Needed: 200 a year of the outboard lower link of a wheeled robot leg. It joins the knee to the wheel's axle and carries no motor.

Datum: wheel axis, on the link's inner face; x toward the knee, z outboard.

- Knee axis at x 72: a 4 mm steel post that must stay fixed in this link. The upper link's face is at z -0.5.
- Axle: two flanged ball bearings, 3 x 7 x 3 mm, flange 8.1 x 0.8. They touch ring to ring and fill z 0.8 to 6.8, flanges at the outer ends. They must locate the link sideways.
- The wheel, 38 mm across, turns with its side at z -3.
- Load: 23 N along the link, either way, entering at the knee in the plane z -3.5.
- Both axes must be parallel, or the leg binds.
- Dry rooms up to 35 °C.

Parallel axes decide how this link is made. It is printed flat in PETG, then the bearing bore and the post's hole are reamed through in one jig, to 6.95 and 3.97 mm for press fits.

The link is 6 mm thick. The outer flange rests on the outer face, and the inner one in a sink 1.7 mm deep. That leaves 4.3 mm of plastic between flanges that stand 4.4 apart, so the rings meet first and the plastic isn't squeezed. Printing with the sink upward, in 0.1 mm layers, holds its depth.

A 15 mm boss surrounds the bearings; the bar is 8.6 mm wide with a 3 mm slot. At the slot, 23 N on 33.6 mm² is 0.7 MPa. The 6.5 mm offset adds 150 N mm / 33.6 mm³ = 4.5 MPa there, which solid PETG carries easily. Beside the wheel the inner face is set back 0.8 mm, for 3.8 mm of clearance.

The part in build123d (millimetres):

```python
"""Plain link. Origin on the axle. It runs outboard of the wheel and closes the loop."""

from build123d import *

LOWER = 72
LINK_T = 6
LOWER_W = 8.6
SLOT_W, SLOT_R = 3, 0.8
PLAIN_BOSS_D, PLAIN_SLOT = 15, (31, 42)
PLAIN_STEP_FROM, PLAIN_STEP_AT, PLAIN_STEP = 8, 26, 0.8  # the inner face is set back beside the wheel
LEAD_IN = 0.3
PRESS_GRIP = 0.05
POST_D = 4
POST_GRIP = 0.03  # in a hole reamed 5/32 inch
AXLE_BEARING = (3, 7, 3)
FLANGE_SINK_D, FLANGE_SINK = 8.5, 1.7  # for the inboard flange, 0.1 deeper than it lies, so the rings meet first


def round_edges(part, diameter):
    return [e for e in part.edges().filter_by(GeomType.CIRCLE) if abs(2 * e.radius - diameter) < 1e-4]


def mouths(part, diameter, *levels):
    return [e for e in round_edges(part, diameter) if any(abs(e.arc_center.Z - z) < 1e-4 for z in levels)]


seat, eye = AXLE_BEARING[1] - PRESS_GRIP, POST_D - POST_GRIP
with BuildPart() as link:
    with BuildSketch() as plan:
        with Locations((LOWER / 2, 0)):
            SlotCenterToCenter(LOWER, LOWER_W)
        Circle(PLAIN_BOSS_D / 2)
        fillet([v for v in plan.vertices() if 0 < v.X < PLAIN_BOSS_D and abs(abs(v.Y) - LOWER_W / 2) < 1e-3], 4)
        with Locations((sum(PLAIN_SLOT) / 2, 0)):
            RectangleRounded(PLAIN_SLOT[1] - PLAIN_SLOT[0], SLOT_W, SLOT_R, mode=Mode.SUBTRACT)
    extrude(amount=LINK_T)
    with Locations(Location((0, 0, 0), (180, 0, 0))):
        CounterBoreHole(seat / 2, FLANGE_SINK_D / 2, FLANGE_SINK)
    with Locations((LOWER, 0, LINK_T)):
        Hole(eye / 2)
    chamfer(mouths(link, seat, FLANGE_SINK, LINK_T) + mouths(link, eye, 0), LEAD_IN)
    with BuildSketch():
        Rectangle(PLAIN_STEP_AT, PLAIN_BOSS_D, align=(Align.MIN, Align.CENTER))
        Circle(PLAIN_STEP_FROM, mode=Mode.SUBTRACT)
    extrude(amount=PLAIN_STEP, mode=Mode.SUBTRACT)

result = link.part
```
